An oil tank 730 mm wide, with a floor of 3 mm steel that curves up into the side walls over its last 6 mm, weighs 250 kg when full and stands across two level steel beams, each 50 mm wide and 970 mm long; this foot joins the tank's floor to one beam. Each beam has two holes for M10 bolts, 415 mm to each side of the tank's centre line, to be reached from above. When a crane sets the machine down hard, the tank may pull upward with 2.5 kN in all, shared by four bolts, and 80 feet are needed a year.

The bolts sit 50 mm outside the tank's walls, where a spanner reaches them, so the foot has to carry the load out to them. A flat bar welded under the floor is the simplest way, and it spreads the tank's weight along the beam.

It measures 880 x 50 x 6 mm, as wide as the beam, with 11 mm holes 25 mm from its ends. The jolt puts 625 N on each bolt, 56 mm from the flat of the floor: that is 35 N m, and a section of 50 x 6 mm sees 117 MPa. At 4 mm the same load would reach 263 MPa, above the yield point of S235.

Laser cutting gives outline, 6 mm corner radii and holes in one step.

CAD program (OpenSCAD, mm):

```openscad
// Tank foot.

$fn = 96;

eps = 0.01;
clear_10 = 11;  // clearance hole for M10
bearer_bolt_x = 415;
tank_foot = [880, 50, 6];
corner_r = 6;

module rounded_rectangle(size, r) {
    offset(r = r)
        square([size[0] - 2 * r, size[1] - 2 * r], center = true);
}

difference() {
    linear_extrude(height = tank_foot[2])
        rounded_rectangle(tank_foot, corner_r);

    for (x = [-bearer_bolt_x, bearer_bolt_x])
        translate([x, 0, -eps])
            cylinder(d = clear_10, h = tank_foot[2] + 2 * eps);
}
```
